Close the corner between the robot's bumper and its side shell, and tie the two together. Feet on the bumper are carried elsewhere; this part sees scuffs and rain. Each robot has two, plus two mirrored, so 120 a year of each hand.

Datum: robot centre on the ground, front right corner.

- Bumper bar, 6 mm thick, z = 86 to 99: outer face x = 261.5 up to y = 332, then turning inward by 70 degrees, so that its slant lies 20 degrees off the x axis. The bend's inside radius is 10 mm. M3 countersunk screws pass it at y = 292 and 308, z = 92.5.
- Shell, lower edge z = 100: outer face x = 258 up to y = 310, then turning inward by 72 degrees, so that its slant lies 18 degrees off the x axis. The bend's outside radius is 10 mm. It has M4 nuts at z = 110, at y = 293 and 24 mm along the slant.
- A hexagon rod, 13 mm across flats, stands at (237, 295), on a 6 mm plate that is welded under the bar's corner. The plate's top is z = 86.
- A 3 mm lead enters through the bar's slant, 26 mm past its corner at z = 92.5, and runs square inward.

Two slanted neighbours at different angles, a rod and a buried lead make a shape that would need a mould with slides, or several millings. Printed in nylon powder it needs no tool, and the mirrored hand is only another file. PA12 is tough enough for scuffs.

Below z = 100 the block fills the space behind the bar. Above that it wraps the shell's corner up to z = 118. It is 3.5 mm thick there, so its side is flush with the bar's at x = 261.5.

On the slant it thickens to 12 mm. The M4 head sinks into an 8.5 mm bore, with 6 mm of nylon under it. The side screw is countersunk, since 3.5 mm leaves no room for a bore.

Two 4 mm holes behind the bar take M3 inserts. A slot 16 mm wide, open to the rear, lets the block slide past the rod, and a 4 mm channel guides the lead.

CAD program (build123d, mm):

```python
"""Bumper block."""

from functools import cache
from build123d import *

LENGTH = 800
WIDTH = 523
X = Vector(1, 0, 0)
Z = Vector(0, 0, 1)
CLEAR = {3: 3.4, 4: 4.5, 5: 5.5, 6: 6.6, 8: 9, 10: 10.3}
SKIN = 2
SHELL_X, SHELL_Y, NOSE_X, NOSE_Y, SHELL_R = 258, 310, 92, 363, 8
SHELL_Z0 = 100
BUMPER_Z, BUMPER_H, BUMPER_T, EDGE_T, BUMPER_END, BUMPER_CORNER = 86, 13, 6, 7, 268, 332
BLOCK_X, BLOCK_Y, BLOCK_Z, BLOCK_SCREW_Z = 222, 284, 118, 110
HANGER, HANGER_FLATS = (237, 295), 13


def facing(at, way, x=None):
    """A place whose z points the given way."""
    return Plane(at, x_dir=x, z_dir=way).location


def inset(points, by, closed=False):
    """The polyline moved to its left."""
    p = [Vector(q) for q in points]
    normals = [Z.cross(b - a).normalized() for a, b in zip(p, p[1:] + p[:closed])]
    pairs = zip([normals[-1 if closed else 0], *normals], [*normals, normals[-1]])
    return [tuple(q + (m + n) * by / (1 + m.dot(n)))[:2] for q, (m, n) in zip(p, pairs)]


def bent(points, t, *radii):
    """Section of a bent sheet that lies left of the points; inside radii, one for all bends or one each."""
    inner = inset(points, t)
    with BuildSketch() as section:
        Polygon(*points, *inner[::-1], align=None)
        for k in range(1, len(points) - 1):
            a, b, c = (Vector(p) for p in points[k - 1 : k + 2])
            left, r = (b - a).cross(c - b).Z > 0, radii[(k - 1) % len(radii)]
            fillet(section.vertices().sort_by_distance(b)[0], r + t * left)
            fillet(section.vertices().sort_by_distance(Vector(inner[k]))[0], r + t * (not left))
    return section.sketch


def outline(points, r=0):
    with BuildSketch() as shape:
        Polygon(*points, align=None)
        if r:
            fillet(shape.vertices(), r)
    return shape.sketch


def oblong(w, l, r, x=0, y=0, z=0):
    with BuildSketch(Plane((x, y, z))) as shape:
        RectangleRounded(w, l, r)
    return shape.sketch


def block(w, l, z0, z1, x=0, y=0, mode=Mode.ADD):
    with Locations((x, y, (z0 + z1) / 2)):
        Box(w, l, z1 - z0, mode=mode)


def pegs(d, points, z0, z1, plane=Plane.XY, mode=Mode.ADD):
    with Locations(*[plane.location * Pos(x, y, (z0 + z1) / 2) for x, y in points]):
        Cylinder(d / 2, z1 - z0, mode=mode)


def holes(d, points, z0=-1000, z1=1000, plane=Plane.XY):
    pegs(d, points, z0, z1, plane, Mode.SUBTRACT)


SIDE = Plane.YZ  # sketches in y and z
SHELL_PATH = [(NOSE_X, -NOSE_Y), (SHELL_X, -SHELL_Y), (SHELL_X, SHELL_Y), (NOSE_X, NOSE_Y)]
FACET_WAY = (Vector(SHELL_PATH[3]) - Vector(SHELL_PATH[2])).normalized()
FACET = Plane((SHELL_X, SHELL_Y, 0), FACET_WAY, FACET_WAY.cross(Z))  # front right facet: x from the corner inward, y up
BLOCK_SCREW = FACET.location * Pos(24, BLOCK_SCREW_Z)
BLOCK_SIDE_SCREW = facing((SHELL_X, BLOCK_Y + 9, BLOCK_SCREW_Z), X)
BUMPER_HALF = [(WIDTH / 2, BUMPER_END), (WIDTH / 2, BUMPER_CORNER), (NOSE_X + 4, LENGTH / 2 - EDGE_T)]
BUMPER_SCREWS = (BLOCK_Y + 8, BLOCK_Y + 24)
BUMPER_WAY = (Vector(BUMPER_HALF[2]) - Vector(BUMPER_HALF[1])).normalized()
EDGE_LEAD = Plane(Vector(*BUMPER_HALF[1], BUMPER_Z + BUMPER_H / 2) + BUMPER_WAY * 26, BUMPER_WAY, BUMPER_WAY.cross(Z))  # where the 3 mm lead passes the bar


def bumper_plan(by):
    """What lies behind the right half of the front bumper's face, by so much."""
    return outline(inset([(WIDTH / 2, 0), *BUMPER_HALF[1:], (NOSE_X, 0)], by, True), 10 + BUMPER_T - by)


@cache
def make_bumper_block():
    """Wraps the shell's corner and ties it to the end of the bumper bar."""
    with BuildPart() as piece:
        extrude(Plane.XY.offset(BUMPER_Z) * bumper_plan(BUMPER_T), SHELL_Z0 - BUMPER_Z)
        extrude(Plane.XY.offset(SHELL_Z0) * bent(inset(SHELL_PATH[1:], SHELL_X - WIDTH / 2), WIDTH / 2 - SHELL_X, SHELL_R + SKIN), BLOCK_Z - SHELL_Z0)
        extrude(FACET * outline([(8, SHELL_Z0), (60, SHELL_Z0), (60, BLOCK_Z), (8, BLOCK_Z)]), 12)
        block(100, 100, 0, BLOCK_Z, BLOCK_X + 50, BLOCK_Y + 50, Mode.INTERSECT)
        holes(CLEAR[4], [(0, 0)], -1, 20, Plane(BLOCK_SCREW))
        holes(8.5, [(0, 0)], 6, 20, Plane(BLOCK_SCREW))
        holes(4, [(0, 0)], -60, 0, EDGE_LEAD)
        holes(4, [(y, BUMPER_Z + BUMPER_H / 2) for y in BUMPER_SCREWS], WIDTH / 2 - BUMPER_T - 8, WIDTH, SIDE)
        with Locations(BLOCK_SIDE_SCREW * Pos(0, 0, WIDTH / 2 - SHELL_X)):
            CounterSinkHole(CLEAR[4] / 2, 1.12 * 4, 5, 90)
        extrude(oblong(HANGER_FLATS + 3, 40, 4, HANGER[0], HANGER[1] - 12), SHELL_Z0, mode=Mode.SUBTRACT)  # passes the hexagon rod
    return piece.part


result = make_bumper_block()
```
